This sleeve joins a surgical drill's motor and handpiece to a robot arm, and the surgeon holds it to guide the arm. One per robot, 30 a year.

Distances run from its rear end, which is clamped.
- Clamp: a Ø34 bore grips the first 19 mm. A Ø3 dowel at 11 mm points inward to 14.5 mm from the axis and sets the drill's direction.
- Motor: Ø24, from 29 to 97 mm, put in from the rear with its lead behind it. A flat at 54 mm, 11.2 mm from the axis and 90° round from the dowel, takes an M4 set screw.
- Handpiece: Ø20, from 97 mm forward. A slit plastic collet grips it, Ø27 at 112 mm and tapering rearward at 20° a side. Its nut is threaded M32 x 1.
- Load: 100 N sideways at 96 mm.

Wiped with disinfectant.

Clamp, motor and handpiece must share one axis, so this is a turned part. I use 6061, bored and threaded on the lathe and anodised black.

The outside is Ø33.97 for the clamp's Ø34 bore. A Ø24.04 bore takes the motor from the rear up to a shoulder at 97 mm, where it narrows to Ø20.4 round the handpiece. The front opens in a 20° cone to Ø27, into which the nut pushes the collet. The M32 thread ends flush with the front, at 112 mm.

A 3.03 mm keyway, open at the rear, slides over the dowel. Its floor is 14.2 mm from the axis, which clears the dowel's tip by 0.3 mm and leaves 2.2 mm of wall.

At the clamp's edge the hand load gives 100 × 77 = 7,700 N mm, or 2.7 MPa in the 5 mm wall. That thickness also gives the set screw its thread.

CAD program (build123d, mm):

```python
"""Holder sleeve. Z runs forward along its axis, with the rear end at Z = 66, so the brief's distances are Z - 66; the dowel lies toward +X."""

from typing import NamedTuple
from build123d import *

FIT = 0.015
LEAD = 0.5
SLEEVE_AT = 66
KEY_AT = 77
KEYWAY_FLOOR = 14.2
SLEEVE_R = 17
NUT_AT = 162
SLEEVE_END = 178
SLEEVE_THREAD = 32
COLLET_AT = 170
COLLET_R = 13.5
MOTOR_R = 12
MOTOR_AT = 95
MOTOR_FACE = 163
HANDPIECE_R = 10
TO_X = Rot(0, 90, 0)
DOWN = (Align.CENTER, Align.CENTER, Align.MAX)


class Holes(NamedTuple):
    """Like holes. Each runs down the Z of its place; kind is drill, tap or ream; sink is a countersink's diameter, bore a counterbore's diameter and depth."""
    at: list
    d: float
    depth: float
    kind: str = "drill"
    sink: float = 0
    bore: tuple = ()
    blind: bool = False


def cut(*patterns):
    """Cuts patterns of holes in the piece being built."""
    for holes in patterns:
        over = 1.04 if holes.sink else 0.5
        with Locations(*[at * Pos(0, 0, over) for at in holes.at]):
            Cylinder(holes.d / 2, holes.depth + over, align=DOWN, mode=Mode.SUBTRACT)
            if holes.sink:
                Cone(holes.d / 2, holes.sink / 2 + over, (holes.sink - holes.d) / 2 + over, align=DOWN, mode=Mode.SUBTRACT)
            if holes.bore:
                Cylinder(holes.bore[0] / 2, holes.bore[1] + over, align=DOWN, mode=Mode.SUBTRACT)


def outline(points, plane=Plane.XZ, rounded=False):
    """A sketch through corners; a third figure is that corner's chamfer, or its radius."""
    with BuildSketch() as sketch:
        Polygon(*[p[:2] for p in points], align=None)
        for x, y, size in [p for p in points if len(p) > 2 and p[2]]:
            (fillet if rounded else chamfer)(sketch.vertices().sort_by_distance((x, y, 0))[0], size)
    return plane * sketch.sketch


def turn(points, at=Location(), mode=Mode.ADD, rounded=False):
    """Revolves a half section (radius, height) about the Z of at."""
    revolve(at * outline(points, rounded=rounded), Axis.Z.located(at), mode=mode)


MOTOR_SCREW_AT = Rot(0, 0, 90) * Pos(0, 0, MOTOR_AT + 25) * TO_X
MOTOR_SCREW = Holes([MOTOR_SCREW_AT * Pos(0, 0, SLEEVE_R)], 4, SLEEVE_R - MOTOR_R + 0.5, "tap")


def sleeve_keyway():
    """Runs over the clamp's dowel, and sets the drill's direction about the tool's axis"""
    with BuildSketch(Plane.YZ.offset(KEYWAY_FLOOR)) as sketch:
        with Locations((0, SLEEVE_AT)):
            SlotCenterToCenter(2 * (KEY_AT + 1 - SLEEVE_AT), 3 + 2 * FIT, rotation=90)
    return sketch.sketch


thread, guide = SLEEVE_THREAD / 2, HANDPIECE_R + 0.2
with BuildPart() as part:
    turn([(MOTOR_R + 0.02, SLEEVE_AT, LEAD), (SLEEVE_R - FIT, SLEEVE_AT, LEAD), (SLEEVE_R - FIT, NUT_AT + 2), (thread, NUT_AT + 2), (thread, SLEEVE_END, 0.7), (COLLET_R, SLEEVE_END),
          (guide, COLLET_AT - 1), (guide, MOTOR_FACE), (MOTOR_R + 0.02, MOTOR_FACE)])
    extrude(sleeve_keyway(), SLEEVE_R, mode=Mode.SUBTRACT)
    cut(MOTOR_SCREW)

result = part.part
```
